The starter battery sits on the hull floor of a tracked carrier that drives over rubble. Hold it down.

The battery weighs 26 kg. From a datum on the floor at its middle, it reaches 165 mm to each side and 215 mm up, and its edges are rounded to 8 mm. Stops on the floor already keep it from moving fore and aft, so you have the sideways and upward directions. Two M10 tapped holes in the floor lie 195 mm to each side of the datum and 22.5 mm behind it. A self-adhesive rubber pad, 80 × 80 × 3 mm, goes between your piece and the battery's top, and should be squeezed by half a millimetre.

Count on jolts of 3 g upward. The terminals begin 43.5 mm ahead of the datum and must stay clear. One per machine, 12 a year.

A single band over the top can hold the battery both down and sideways. I make it from 5 mm mild steel, 50 mm wide, laser-cut and bent four times at 8 mm inside radius.

Inside, it is 330 mm wide, the battery's own width, so the legs stop it sliding. The inside height is 217.5 mm: 215 for the battery and 2.5 for the squeezed pad. When the feet are screwed flat to the floor, the squeeze is right without any judgement by the fitter. The 50 mm width stays well clear of the terminals.

The band across the top is the weak place. At 3 g the battery lifts with 26 × 9.81 × 3 = 765 N in the middle of 330 mm. Between stiff corners that gives about 32 N m. A 3 mm band has only 75 mm³ to bear it, which makes 420 MPa, above the yield of S235: beyond about 1.7 g it would stay bowed and have to be replaced. That is why the band is 5 mm thick. It has 208 mm³ and sees about 150 MPa, which S235 bears at 3 g with half as much again in hand.

The model, in CadQuery:

```python
"""Battery strap, drawn where it stands in the machine: x to the rear, y to the right, z up. The brief's datum lies at (-592.5, 0, 350)."""

import cadquery as cq

SIDES = (-1, 1)  # left, right
CLEAR = {3: 3.4, 6: 6.6, 8: 9, 10: 11, 12: 13.5, 16: 17.5, 20: 22}  # clearance holes, ISO 273
BEND_R = {2: 3, 3: 6, 4: 8, 5: 8, 6: 15, 8: 25, 10: 25, 12: 48}  # inside radius by thickness
PAD_SQUEEZED = 2.5
HULL_T = 10
BELLY_Z = 340
BATTERY_Y = 165
BATTERY_H = 215
STRAP_X = -570
STRAP_T = 5  # 3 mm would yield at about 1.7 g
STRAP_BOLTS = [(STRAP_X, s * (BATTERY_Y + 30)) for s in SIDES]

TUB_FLOOR = BELLY_Z + HULL_T

t = STRAP_T
top = TUB_FLOOR + BATTERY_H + PAD_SQUEEZED + t
half = [
    (BATTERY_Y, top - t),
    (BATTERY_Y, TUB_FLOOR),
    (BATTERY_Y + 48, TUB_FLOOR),
    (BATTERY_Y + 48, TUB_FLOOR + t),
    (BATTERY_Y + t, TUB_FLOOR + t),
    (BATTERY_Y + t, top),
]
strap = (
    cq.Workplane("YZ", origin=(STRAP_X, 0, 0))
    .polyline([*half, *((-y, z) for y, z in half[::-1])])
    .close()
    .extrude(25, both=True)
)

# Inside of the bends, then outside
for radius, levels in (
    (BEND_R[t], (TUB_FLOOR + t, top - t)),
    (BEND_R[t] + t, (TUB_FLOOR, top)),
):
    strap = (
        strap.edges("|X")
        .filter(
            lambda e: abs(e.Center().y) < BATTERY_Y + 2 * t
            and min(abs(e.Center().z - z) for z in levels) < 0.01
        )
        .fillet(radius)
    )

bolt_holes = (
    cq.Workplane("XY", origin=(0, 0, TUB_FLOOR))
    .pushPoints(STRAP_BOLTS)
    .circle(CLEAR[10] / 2)
    .extrude(t)
)
strap = strap.cut(bolt_holes)

result = strap
```
